Ten wheels a year, two per robot. Each runs free at the end of a lever arm that lifts the robot's tail onto a step. It rolls on concrete edges, gravel and mud, and carries no belt.

Measure outward from the arm's outer face. The axle has a 50 mm flange up to 8 mm, a shoulder at 12 mm and a 20 mm seat beyond. Two sealed ball bearings, 20 x 42 x 12, sit at 12 to 24 and 40 to 52 mm with a spacer between their inner rings. A 26 mm washer closes the end at 52 mm. Each bearing's static rating is 5 kN.

The arm can press with 600 N, and the edge of a step may meet the wheel anywhere across its width. The wheel may fill a space 145 mm in diameter, from 1 to 80 mm out. Keep it light, since it hangs at the end of the arm.

Every main surface is round about one axis, so the wheel is turned from 6061-T6. It is a plain drum, 138 mm across and 72 wide, from 2 to 74 mm out. The wide face still finds support when a step's edge meets only part of it.

If the load falls on the outer rim edge, the outer bearing takes 600 x (74 - 18) / 28 = 1.2 kN, well under 5 kN.

A 54 mm hub holds the bearings in seats 0.03 mm under size, against a 36 mm shoulder. A 6 mm web joins hub and rim. On the arm's side a deep pocket leaves the rim 5 mm thick, which saves weight and makes room for the axle's flange. On the outside, a 22 mm recess keeps the washer and screw below the rim, and there the rim is 12 mm thick.

Eleven 7 mm holes through the rim, beside the web, drain that recess. The rim's edges have 1.5 mm chamfers.

CAD program (CadQuery, mm):

```python
"""Tip wheel. Its arm-side face is at z = 0, 2 mm out from the arm's outer face, and Z points outward."""

import cadquery as cq

LEAD_IN = 0.5
TIGHT = 0.03
WHEEL_W = 72
RECESS_D, RECESS_DEPTH = 114, 22
WEB_T = 6
HUB_END = WHEEL_W - RECESS_DEPTH
TIP_D, DRAIN_D, DRAIN_Z, DRAINS = 138, 7, HUB_END + 7, 11  # a tip wheel carries no belt, and rolls on its plain rim
TIP_POCKET_D = 128
IDLER_HUB_D = 54
IDLER_HUB_START = 10
B6004 = (20, 42, 12, 27)


def stepped(start, steps, bore=False, lead_in=LEAD_IN):
    """Radius and z along a row of (diameter, end) steps, with a lead-in on each corner that stands out."""
    way, points = -1 if bore else 1, []
    for k, (d, end) in enumerate(steps):
        r = d / 2
        first, last = [not 0 <= i < len(steps) or way * (d - steps[i][0]) > 2 * lead_in for i in (k - 1, k + 1)]
        points += [(r - way * lead_in, start), (r, start + lead_in)] if first else [(r, start)]
        points += [(r, end - lead_in), (r - way * lead_in, end)] if last else [(r, end)]
        start = end
    return points


def idler_inside(pocket):
    return stepped(0, [(pocket, IDLER_HUB_START), (B6004[1] - TIGHT, IDLER_HUB_START + B6004[2]), (36, HUB_END - B6004[2]),
                       (B6004[1] - TIGHT, HUB_END), (RECESS_D, WHEEL_W)], bore=True)


TIP_WHEEL_OUTSIDE = stepped(0, [(TIP_D, WHEEL_W)], lead_in=1.5)
TIP_WHEEL_INSIDE = idler_inside(TIP_POCKET_D)


def make_drum(outside, inside, hub, pocket):
    drum = cq.Workplane("XZ").polyline(outside + inside[::-1]).close().revolve(360, (0, 0, 0), (0, 1, 0))
    return drum.cut(cq.Workplane("XY").circle(pocket / 2).circle(hub / 2).extrude(HUB_END - WEB_T))


drain = cq.Workplane("YZ").circle(DRAIN_D / 2).extrude((TIP_D - RECESS_D + 4) / 2, both=True)
drains = (
    cq.Workplane("XY", origin=(0, 0, DRAIN_Z))
    .polarArray(TIP_D / 2, 0, 360, DRAINS)
    .eachpoint(drain.val())
)

wheel = make_drum(TIP_WHEEL_OUTSIDE, TIP_WHEEL_INSIDE, IDLER_HUB_D, TIP_POCKET_D).cut(drains)

result = wheel
```
